Needed: a double-acting piston for a 25 mm air cylinder, 1,500 a year, on oil-free air up to 6 bar. It pushes with 295 N and pulls with 248 N.

The datum is the lower end face of the piston rod. The rod is 9.97 mm in diameter there, has an M4 thread up its centre, and must sit true to the piston. Its joint must not leak from one side of the piston to the other; an O-ring 5 x 1 is available.

At the top of the stroke the cylinder's cover is 3.9 mm above the datum. At the bottom the floor is 8.0 mm below it, and a rubber ring 12 x 20 x 2 has to touch first and stop the piston there. A 3 mm gap in the ring lets the air in under the whole piston for the next push. Use our stock profile seal, 25 x 19 x 2.3, and the slit guide band, 25 x 22 x 2.4.

Plain turning from 6061 bar gives every feature, and the seat for the rod is cut in the same chucking as the seal grooves, so they run true.

The body is 24.7 mm across, which leaves the guide band, not the metal, to touch the bore. It is 9 mm high: 7 mm below the rod's end and 2 mm around it. That leaves 1.9 mm to the cover at the top.

Underneath, the rubber ring lies in a 1 mm recess and stands 1 mm proud, which makes up the 8 mm to the floor. The M4 screw's head sinks into a 4 mm counterbore and cannot strike first.

The rod's end drops into a 10 mm pilot, with the O-ring in a 0.8 mm seat below it. Between that seat and the screw head 2.2 mm of metal remains for the 248 N pull.

CAD program (build123d, mm):

```python
"""Piston. Its underside is z = 0; the rod's lower end face, the brief's datum, seats at z = 7."""

from build123d import *

LEAD = 0.4  # default size of a lead-in chamfer; the pilot's is 0.3
M4_CLEAR = 4.5
BORE = 25
COUNTERBORE_D = 7.5
PISTON_D, PISTON_H = BORE - 0.3, 9
BUFFER, BUFFER_PROUD = (12, 20, 2), 1
BUFFER_SEAT_D = BUFFER[1] + 0.2
BAND_D, BAND_W, BAND_Z = 22, 2.5, 1.2
PISTON_GROOVE_D, PISTON_GROOVE_W, PISTON_GROOVE_Z = 19, 2.6, 5  # profile seal 25 x 19 x 2.3
PISTON_SCREW, PISTON_PILOT = (4, 10), (10, 2)  # the rod's end is centred in the pilot, and the screw draws it down from below
PISTON_RING_SEAT = (7.3, 0.8)
ABOVE = (Align.CENTER, Align.CENTER, Align.MIN)


def outline(corners):
    """A flat face through corners (x, y) or (x, y, radius)."""
    face = Face(Wire.make_polygon([c[:2] for c in corners]))
    for x, y, r in (c for c in corners if len(c) == 3):
        face = face.fillet_2d(r, [min(face.vertices(), key=lambda v: (v.X - x) ** 2 + (v.Y - y) ** 2)])
    return face if face.normal_at().Z > 0 else -face


def turned(profile):
    """A solid about Z from its half section, corners (radius, z)."""
    return Solid.revolve(Plane.XZ * outline(profile), 360, Axis.Z)


def lead_in(d, size=LEAD):
    """The chamfer at the mouth of a bore, mouth on z = 0."""
    return turned([(0, 0), (d / 2 + size, 0), (d / 2, -size), (0, -size)])


def facing(at, way):
    return Plane(origin=at, z_dir=way).location


with BuildPart() as part:
    Cylinder(PISTON_D / 2, PISTON_H, align=ABOVE)
    chamfer(part.edges().filter_by(GeomType.CIRCLE), 0.3)
    for d, w, z in ((BAND_D, BAND_W, BAND_Z), (PISTON_GROOVE_D, PISTON_GROOVE_W, PISTON_GROOVE_Z)):
        add(turned([(d / 2, z), (BORE, z), (BORE, z + w), (d / 2, z + w)]), mode=Mode.SUBTRACT)
    Cylinder(BUFFER_SEAT_D / 2, BUFFER[2] - BUFFER_PROUD, align=ABOVE, mode=Mode.SUBTRACT)
    with Locations(facing((0, 0, 0), (0, 0, -1))):
        CounterBoreHole(M4_CLEAR / 2, COUNTERBORE_D / 2, PISTON_SCREW[0], PISTON_H)
    with Locations((0, 0, PISTON_H)):
        CounterBoreHole(PISTON_RING_SEAT[0] / 2, PISTON_PILOT[0] / 2, PISTON_PILOT[1], PISTON_PILOT[1] + PISTON_RING_SEAT[1])
        add(lead_in(PISTON_PILOT[0], 0.3), mode=Mode.SUBTRACT)

result = part.part
```
